- Guards the cables and the water hose that pass down the hollow turning axis of a saw head. It turns with the head, ±360°.
- Datum: underside of the head's flange; heights upward.
- Flange: 50 mm bore, from 0 to 21. The sleeve is held here.
- Below: the fork's top plate has a 56 mm bore, to be centred on the same axis.
- From 22 to 107 it passes a reducer shaft with a 52 mm bore, spinning at up to 2,000 rpm.
- A bearing 50 x 66 x 8 steadies it from 140 to 148. The bearing's deck must lift off upward.
- The lines need a 42 mm passage without sharp edges.
- Damp; a hose may leak. 120 a year.

Between a 52 mm spinning bore and a 42 mm bundle there is room only for a thin tube. I take 50 outside and 44 inside: 1 mm of running gap and a 3 mm wall. It is turned from hollow bar, and 304 because water may run down it.

The first 21 mm above the datum are 50.06 in diameter and press into the flange. Above that it drops to 49.98, so the bearing slides on. A 56 mm collar, 10 mm long, stands below the flange and centres the fork.

Two circlip grooves straddle the bearing with 0.5 mm of float at each side. With the upper clip off, the deck lifts away. The grooves leave 1.5 mm of wall, which is enough for a part that only steadies itself. Both mouths are chamfered 1 mm for the cables.

The model, in build123d:

```python
"""Cable sleeve."""

import math
from build123d import *

def sin(degrees):
    return math.sin(math.radians(degrees))


def tan(degrees):
    return math.tan(math.radians(degrees))


CIRCLIP = {25: (23.9, 1.2), 35: (33, 1.5), 40: (37.5, 1.75), 50: (47, 2)}  # DIN 471 groove and thickness by shaft
DECK_Z = 1446
MOTOR_DECK_T = 12
SLEEVE, SLEEVE_BORE, SLEEVE_COLLAR, SLEEVE_BEARING, SLEEVE_FLOAT = 50, 44, (56, 10), (50, 66, 8), 0.5
C_FLANGE_LOW = 1310
SLEEVE_CLIP_ZS = (DECK_Z + MOTOR_DECK_T - SLEEVE_BEARING[2] - SLEEVE_FLOAT - CIRCLIP[SLEEVE][1], DECK_Z + MOTOR_DECK_T + SLEEVE_FLOAT)


def outline(*points, mode=Mode.ADD):
    """A polygon in the open sketch; a corner given as (u, v, radius) is rounded."""
    edges, ends = [], []
    for before, corner, after in zip(points[-1:] + points[:-1], points, points[1:] + points[:1]):
        tip = Vector(corner[:2])
        back, ahead = (Vector(before[:2]) - tip).normalized(), (Vector(after[:2]) - tip).normalized()
        radius, half = corner[2] if len(corner) > 2 else 0, back.get_angle(ahead) / 2
        start, end = (tip + way * (radius / tan(half)) for way in (back, ahead))
        if radius:
            edges.append(Edge.make_three_point_arc(start, tip + (back + ahead).normalized() * (radius / sin(half) - radius), end))
        ends.append((start, end))
    edges += [Edge.make_line(a[1], b[0]) for a, b in zip(ends, ends[1:] + ends[:1]) if (a[1] - b[0]).length > 1e-6]
    face = Face(Wire(edges))
    add(face if face.normal_at().Z > 0 else -face, mode=mode)


def turned(*points, mode=Mode.ADD):
    """A body of revolution about z through (radius, z) points."""
    with BuildSketch(Plane.XZ) as section:
        outline(*points)
    revolve(section.sketch, Axis.Z, mode=mode)


(collar, collar_h), r, inside, top = SLEEVE_COLLAR, SLEEVE / 2, SLEEVE_BORE / 2, DECK_Z + MOTOR_DECK_T + 8 - C_FLANGE_LOW
with BuildPart() as sleeve:
    turned((inside + 1, -collar_h), (collar / 2 - 1, -collar_h), (collar / 2 - 0.02, 1 - collar_h), (collar / 2 - 0.02, 0), (r + 0.03, 0), (r + 0.03, 21),
           (r - 0.01, 22), (r - 0.01, top - 1), (r - 1, top), (inside + 1, top), (inside, top - 1), (inside, 1 - collar_h))
    groove, thickness = CIRCLIP[SLEEVE]
    for z in (z - C_FLANGE_LOW for z in SLEEVE_CLIP_ZS):
        turned((groove / 2, z), (r, z), (r, z + thickness + 0.15), (groove / 2, z + thickness + 0.15), mode=Mode.SUBTRACT)

result = sleeve.part
```
